- Closes the outer end of a drone's arm and lets a navigation lamp shine out.
- Datum: the end face of the motor clamp, on the arm's axis.
- The clamp is 46 mm outside with a 40 mm bore. A slit runs along its underside right to the end face, about 3.6 mm wide at the bore. The arm tube ends 4 mm inside that bore.
- Two clamp ears hang below, 17.4 mm wide together and reaching 38 mm below the axis. They end 2 mm behind the face.
- The lamp is a round board, 35.4 mm across and 1.6 mm thick. Its light sources stand 1.4 mm above it, within 10.5 mm of its centre. It is fitted from behind, and two thin leads come through the tube.
- It gives off 1 W.
- Sun, chemical mist, stones and knocks when folded.
- 2,000 a year.

Clear polycarbonate suits a part that must pass light and take knocks at the tip of an arm. Bare, it yellows in the sun and can craze under the solvents in crop sprays, so it must be a UV-stabilised grade with a hard coat on the outside, as on car headlamps. The hollow shape is injection-moulded in one piece.

A 39.9 mm spigot enters the clamp's bore by 3 mm, which leaves 1 mm to the tube, and is bonded there. The clamp's slit opens into that 1 mm and would let mist in behind the lamp, so the slit's last 6 mm must be filled with sealant when the lens is bonded. Outside, the lens is 44 mm across, so it stays within the clamp's 46 mm. It stands 14 mm proud, with a stepped front.

The inside is open to the rear, so the lamp goes in and is glued before the lens is fitted. The board sits 5.5 mm beyond the clamp's face. Its light sources reach 8.5 mm, and the front wall starts at 10.5 mm or more above them, which leaves at least 2 mm of air. Three pads 1.4 mm high, on the shoulder in front of the board, stop it there. The bare shoulder is 1.4 mm too far away, and a board pushed home against it would have only 0.6 mm of air. The pads touch the board's rim, at least 14 mm from its centre and so clear of the light sources, and they run into the side wall.

An 18 mm wide tail runs down in front of the clamp's ears to 37 mm below the axis. It is cored from behind to walls of about 2.2 mm.

The part in CadQuery (millimetres):

```python
"""Lamp lens."""

import cadquery as cq

TUBE_D = 40
BOND = 0.1
EAR_Z = -38
LENS_D = 44
LENS_H = 14
BOARD_FRONT = 5.5 + 1.6  # the lamp's board: its place beyond the clamp's face, and its thickness


def oblong(u0, u1, v0, v1, radius):
    """A rectangle with rounded corners, centred on the origin, and its centre."""
    sketch = cq.Sketch().rect(u1 - u0, v1 - v0).vertices().fillet(radius)
    return sketch, ((u0 + u1) / 2, (v0 + v1) / 2, 0)


def pad(u0, u1, v0, v1, radius, height, draft):
    """Extrudes a rounded rectangle up from the XY plane, narrowing by the draft."""
    sketch, centre = oblong(u0, u1, v0, v1, radius)
    return cq.Workplane("XY", origin=centre).placeSketch(sketch).extrude(height, taper=draft)


def turn(profile):
    """Revolves a profile of (radius, height) about the Z axis."""
    return cq.Workplane("XZ").polyline(profile).close().revolve(360, (0, 0, 0), (0, 1, 0))


r, spigot = LENS_D / 2, (TUBE_D - BOND) / 2

lens = turn([(0, -3), (spigot, -3), (spigot, 0), (r, 0), (r - 0.6, LENS_H - 3), (15, LENS_H - 3), (13, LENS_H - 1), (9, LENS_H - 1), (7, LENS_H), (0, LENS_H)])
lens = lens.edges(cq.selectors.RadiusNthSelector(-2)).fillet(3)  # the outer front edge
lens = lens.union(pad(-9, 9, EAR_Z + 1, -r + 3, 2, 7, 2))
lens = lens.cut(turn([(0, -3), (spigot - 1.9, -3), (spigot - 2.2, LENS_H - 5.5), (13.5, LENS_H - 5.5), (12, LENS_H - 3.5), (0, LENS_H - 3)]))

# pads on the shoulder stop the lamp's board
stops = (
    cq.Workplane("XY", origin=(0, 0, LENS_H - 5))
    .polarArray(16.5, 0, 360, 3)
    .rect(5, 3)
    .extrude(BOARD_FRONT - (LENS_H - 5), taper=2)
)
lens = lens.union(stops)
lens = lens.cut(pad(-6.8, 6.8, EAR_Z + 3.2, -r - 0.5, 1, 4.8, 2))

result = lens
```
